- Full-height service door in the end of a gas cabinet, opened by hand through 110°.
- Datum: the middle of the opening, on the frame's outer face. The opening is 600 × 2145 mm; the door lies flush in it.
- Two bought weld-on hinges at z = ±650. Their pins stand 8 mm outside the face at x = −298.5, and their leaves lie on the door's outside.
- A lip seal, 10 mm wide, runs round the opening 20 mm behind the face, with a gap at the catch.
- A magnetic catch holds with 60 N. Its actuator, with two M4 threads 26 mm apart, sits behind the door's skin at x = 220, z = 1055.5.
- A bought recessed pull needs a cut-out of 40 × 112 mm.
- The cabinet is held 30 Pa below the room.
- Our press folds edges up to 1500 mm long.
- Room temperature; visible from outside. 12 a year.

A door this tall must stay light and still close on its seal. I fold it as a shallow pan from 1.5 mm steel DC01, cut by laser and powder-coated. It weighs about 16 kg, which pulls on the upper hinge with 157 N × 0.30 m / 1.3 m = 36 N.

The pan is 594 × 2139 mm, which leaves a 3 mm gap on every side. Its edges are folded back 20 mm, so they stiffen the skin and their rims meet the lip seal.

The long edges exceed what the press can fold. Each has a 6 mm notch at mid-height and is folded in two lengths of 1062 mm.

Without strips, only the flat skin is left at the notches, less the pull's cut-out. Pulling there against the catch at the top bends it with 60 N × 1.056 m + 19 N × 0.53 m of suction − 59 N × 0.65 m at the upper hinge = 35 N·m. That gives 35,000 / (545 × 1.5² / 6) = 171 N/mm², and DC01 may yield from 140, so such a door can crease across its middle. I therefore bridge each notch with a steel strip 16 × 3 × 100 mm, welded inside the edge and flush with the rim; the welds stay off the rim, where the seal bears. Skin and strips together have a section modulus of 724 mm³, so the stress at the notches is 35,000 / 724 = 48 N/mm². Above and below the strips, skin and folded edges have 373 mm³ and bear 94 N/mm².

The pull sits at mid-height, 45 mm from the free edge, for a long lever. Suction adds 30 Pa × 1.27 m² = 38 N at the door's middle. Opening therefore takes (60 × 518 + 38 × 298) / 550 = 77 N, which one hand can manage.

CAD program (OpenSCAD, mm):

```openscad
// Gas end door. The origin is the brief's datum, but the door is drawn lying down:
// y here is the brief's z (up), and z points out of the cabinet.

$fn = 96;

FLOOR_GAP = 15;
HEIGHT = 2240;
POST = 50;
RAIL = 40;
SKIN = 1.5;
FLANGE = 20;
LONGEST_FOLD = 1500;
DOOR_GAP = 3;
TALL_Z = [FLOOR_GAP + RAIL, HEIGHT - RAIL];  // opening between rails
TALL_H = TALL_Z[1] - TALL_Z[0];
PULL_CUT = [112, 40];
FURNACE_D = 700;
DOOR_PULL_IN = 45;
END_Y = [POST, FURNACE_D - POST];
CATCH_IN = 80;
ACTUATOR_DOWN = 14;
ACTUATOR_PITCH = 26;
ACTUATOR_HOLE_D = 4.5;  // clearance for M4
NOTCH_STRIP = [3, 100, 16];  // thickness, length and depth

END_DOOR_W = END_Y[1] - END_Y[0] - 2 * DOOR_GAP;
END_DOOR_H = TALL_H - 2 * DOOR_GAP;

eps = 0.01;

function about(middle, size) = [middle - size / 2, middle + size / 2];

// A rectangle hanging from y = 0, with its upper corners rounded.
module round_top(w, depth, r) {
    hull() {
        for (side = [-1, 1])
            translate([side * (w / 2 - r), -r]) circle(r);
        translate([-w / 2, -depth]) square([w, depth - r]);
    }
}

// The section of a folded sheet; the inside radius is t.
module channel(w, t, depth) {
    difference() {
        round_top(w, depth, 2 * t);
        translate([0, -t]) round_top(w - 2 * t, depth - t + eps, t);
    }
}

module side_flanges(w, t, depth, reach) {
    start = reach[0];
    end = reach[1];
    middle = (start + end) / 2;
    // An edge longer than LONGEST_FOLD is notched and folded in two lengths
    lengths = end - start <= LONGEST_FOLD
        ? [reach]
        : [[start, middle - 3], [middle + 3, end]];
    for (length = lengths)
        translate([0, length[1], 0])
            rotate([90, 0, 0])
                linear_extrude(length[1] - length[0])
                    channel(w, t, depth);
}

// A sheet with its face on z = 0 and four edges folded back, relieved at the corners.
module pan(w, h, t, depth) {
    rotate([90, 0, 90])
        linear_extrude(w - 6 * t, center = true)
            channel(h, t, depth);
    side_flanges(w, t, depth, about(0, h - 6 * t));
}

// Welded inside the long edges, flush with their rims, to carry the bending across the notches.
module notch_strips(w, t, depth) {
    for (side = [-1, 1])
        translate([side * (w / 2 - t - (NOTCH_STRIP[0] - eps) / 2), 0, NOTCH_STRIP[2] / 2 - depth])
            cube([NOTCH_STRIP[0] + eps, NOTCH_STRIP[1], NOTCH_STRIP[2]], center = true);
}

// On a door's face, at the upper end of its free edge.
module actuator_holes(w, h) {
    translate([w / 2 + DOOR_GAP - CATCH_IN, h / 2 - ACTUATOR_DOWN, -SKIN - eps])
        for (x = about(0, ACTUATOR_PITCH))
            translate([x, 0, 0])
                cylinder(d = ACTUATOR_HOLE_D, h = SKIN + 2 * eps);
}

module gas_end_door() {
    difference() {
        pan(END_DOOR_W, END_DOOR_H, SKIN, FLANGE);
        actuator_holes(END_DOOR_W, END_DOOR_H);
        translate([END_DOOR_W / 2 - DOOR_PULL_IN, 0, -SKIN / 2])
            cube([PULL_CUT[1], PULL_CUT[0], SKIN + 2 * eps], center = true);
    }
    notch_strips(END_DOOR_W, SKIN, FLANGE);
}

gas_end_door();
```
